The thumb of a robot hand swings across the palm, and this is its root. Take z along the swing axis, zero where the drive begins.

A micro servo drives it through a brass hexagon, 6 mm across flats and 2.7 mm high, with an M2 thread. The hand leaves a round pocket of 15 mm up to z = 13.5, and a bearing hole of 8.4 mm beyond it, to z = 18.

The next thumb link pivots 26 mm from the axis at z = 6.5, on a 2.2 mm screw that lies square to both the thumb and the swing axis. Its fork is 13 mm high with an 8 mm gap, and its heel, 7.2 mm behind the pivot, must stop the straight thumb. Two 0.6 mm lines enter from behind at z = 9 to 11. They must reach the pivot 4 mm to either side of it.

Swing is 70° at up to 0.23 N m. 40 a year.

Swinging must not open or close the thumb, so the lines cross the swing axis itself. A slot 2 mm wide carries them through the hub and widens toward the pivot, so that one line passes on each side.

That alone isn't enough. The lines come over an edge of the hand 21.5 mm from the axis, and the rear mouth of a slot 2 mm wide throughout, 6.5 mm behind the axis, would swing up to 43° away from them. Both lines would then need √(21.5² + 6.5² − 2 × 21.5 × 6.5 × cos 43°) + 6.5 − 21.5 = 2.3 mm more, or 1.7 mm with the play in the slot, and their common spool can't give to both. So from 1 mm behind the axis the slot opens by 50° to each side, and the lines bend at the rim of the M2 screw's hole, 2.5 mm from the axis. From the hand's edge to the groove in the tongue they measure 21.5 + 19 = 40.5 mm when straight, 19.2 + 4.3 + 16.8 = 40.3 mm at 25° and 19.3 + 4.3 + 16.8 = 40.4 mm at 43°. They slacken by 0.2 mm at most.

The hub is 13 mm across and 13 mm high. A hexagon socket of 6.2 mm takes the drive, and an 8 mm journal on the far end turns in the hand, so the servo's shaft isn't bent. The M2 screw goes in through the journal, whose wall is still 1.5 mm.

Toward the thumb a tongue of 7.4 mm fits the 8 mm fork. A 1.4 mm groove in it leaves a core of 7.2 mm, which leads the lines round the pivot at nearly 4 mm. The face behind the tongue is 7.5 mm from the pivot, so the straight link stops on it after 0.3 mm.

It is printed in PETG on its side. The layers run along the thumb and the pivot hole stands upright.

The part in build123d (millimetres):

```python
"""Thumb base. The brief's z = 0 lies at z = 9.5 here (SPLINE_HUB)."""

import math
from collections import namedtuple
from build123d import *

Y = Vector(0, 1, 0)
Z = Vector(0, 0, 1)
CUT = Mode.SUBTRACT


def site(x, y, z, out=Z, along=None):
    """Where a screw, bearing or servo sits: its own z points along out, its own x along along."""
    return Plane(origin=(x, y, z), x_dir=along, z_dir=out)


def polar(radius, angle):
    return radius * math.cos(math.radians(angle)), radius * math.sin(math.radians(angle))


PUSH = 0.1  # a side, round servos and spigots
RUN = 0.5  # between links that move
Screw = namedtuple("Screw", "piece standard d length head_d head_h clear pilot")
PIVOT_SCREW = Screw("Pivot screw", "TAPPING 2.2x16", 2.2, 16, 4.2, 1.8, 2.5, 1.7)
SPLINE_SCREW = Screw("Spline screw", "ISO7045 M2x5", 2, 5, 4, 1.6, 2.4, 2.4)
CROSS_BOLT = Screw("Cross bolt", "ISO4762 M6x90", 6, 90, 10, 6, 6.4, 6.4)
FOOT_SCREW = Screw("Foot screw", "ISO4762 M6x20", 6, 20, 10, 6, 6.6, 6.6)
SPLINE_GRIP = 2
WASHERED = (CROSS_BOLT, FOOT_SCREW)
WASHER_D = 12
WASHER_T = 1.6
MICRO_COLLAR = 9
SPLINE_TOP = 12.2
HEX_HUB = 6
SPLINE_HUB = MICRO_COLLAR + RUN  # where the driven piece begins
TENDON_D = 0.6
THUMB_HUB = 13
THUMB_HUB_D = 13
THUMB_JOURNAL = 8
THUMB_REACH = 26
FINGER_H = 13
TONGUE_W = 7.4
TENDON_R = 4
TENDON_HOLE = 2
FINGER_HEEL = FINGER_H / 2 + 1  # from a pivot back to the face on which the straight finger stops
THUMB_KNUCKLE = site(THUMB_REACH, 0, SPLINE_HUB + THUMB_HUB / 2)


def span(half):
    return -half, half


def block(xs, ys, zs, mode=Mode.ADD, on=(Plane.XY,)):
    """A box between two x, two y and two z, on each site."""
    with Locations(*on), Locations(Vector(*(sum(pair) / 2 for pair in (xs, ys, zs)))):
        Box(*(abs(b - a) for a, b in (xs, ys, zs)), mode=mode)


def rod(d, zs, mode=Mode.ADD, on=(Plane.XY,)):
    """A cylinder between two z, on each site."""
    with Locations(*on), Locations((0, 0, sum(zs) / 2)):
        Cylinder(d / 2, abs(zs[1] - zs[0]), mode=mode)


def outline(points, radius=0):
    with BuildSketch(mode=Mode.PRIVATE) as sketch:
        with BuildLine():
            Polyline(*points, close=True)
        make_face()
        if radius:
            fillet(sketch.vertices(), radius)
    return sketch.face()


def slab(points, zs, mode=Mode.ADD, on=Plane.XY, radius=0):
    """An outline with rounded corners, extruded between two heights above a plane."""
    extrude(on.offset(zs[0]) * outline(points, radius), zs[1] - zs[0], dir=on.z_dir, mode=mode)


def corners(xs, ys):
    return [(xs[0], ys[0]), (xs[1], ys[0]), (xs[1], ys[1]), (xs[0], ys[1])]


def hexagon(flats, start=0):
    return [polar(flats / math.sqrt(3), start + 60 * k) for k in range(6)]


def turned(profile, mode=Mode.ADD, on=(Plane.XY,)):
    """A profile of (diameter, z), revolved about each site's axis."""
    points = [(0, profile[0][1]), *((d / 2, z) for d, z in profile), (0, profile[-1][1])]
    solid = Solid.revolve(Plane.XZ * outline(points), 360, Axis.Z)
    with Locations(*on):
        add(solid, mode=mode)


def within(parent, sites):
    """Sites given from a parent plane, placed in the part's own frame."""
    return [Plane(parent.location * s.location) for s in sites]


def screw_holes(screw, sites, grip, above=60):
    """Counterbore, clearance hole and pilot hole under each screw's head."""
    head, seat = (WASHER_D + 0.6, -WASHER_T) if screw in WASHERED else (screw.head_d + 0.9, 0)
    pilot = [(screw.pilot, -grip), (screw.pilot, -screw.length - 1)] if screw.pilot < screw.clear else []
    turned([(head, above), (head, seat), (screw.clear, seat), (screw.clear, -grip), *pilot], CUT, sites)


def spline_screw_site(at):
    return at.offset(SPLINE_TOP + SPLINE_GRIP)


def hub_socket(at=Plane.XY, above=30):
    """The pocket in which a micro servo's hexagon hub drives, and the hole for its screw."""
    slab(hexagon(HEX_HUB + 2 * PUSH, 30), (SPLINE_HUB, SPLINE_TOP), CUT, at)
    screw_holes(SPLINE_SCREW, [spline_screw_site(at)], SPLINE_GRIP, above)


ABOUT_Y = [site(0, 0, 0, Y, -Z)]


def tongue(at, back):
    """The middle leaf of a finger joint, with a groove that leads both tendons round its pivot."""
    pivot = within(at, ABOUT_Y)
    block((-back, 0), span(TONGUE_W / 2), span(FINGER_H / 2 - 0.5), on=[at])
    rod(FINGER_H - 1, span(TONGUE_W / 2), on=pivot)
    block(span(FINGER_H / 2 + 0.5), span(0.7), span(FINGER_H / 2), CUT, [at])
    rod(2 * TENDON_R - TENDON_D - 0.2, span(0.7), on=pivot)
    rod(PIVOT_SCREW.clear, span(TONGUE_W / 2), CUT, pivot)


top = SPLINE_HUB + THUMB_HUB
with BuildPart() as base:
    rod(THUMB_HUB_D, (SPLINE_HUB, top))
    slab(corners((0, THUMB_REACH), span(THUMB_HUB_D / 2 - 0.5)), (SPLINE_HUB, top))
    block((-FINGER_HEEL, 30), span(30), span(30), CUT, [THUMB_KNUCKLE])
    turned([(THUMB_JOURNAL, top), (THUMB_JOURNAL, top + 4), (THUMB_JOURNAL - 1, top + 4.5)])
    tongue(THUMB_KNUCKLE, 11)
    slab([(-7, top - 4.8), (4, top - 4.8), (12, SPLINE_HUB + 1.5), (20, SPLINE_HUB + 1.5), (20, top - 1.2), (-7, top - 1.2)], span(TENDON_HOLE / 2), CUT, Plane.XZ)
    slab([(-1, 0), (-8, 8.35), (-8, -8.35)], (top - 4.8, top - 1.2), CUT)  # 50 degrees to each side, so that the swing doesn't pull on the lines
    hub_socket()

result = base.part
```
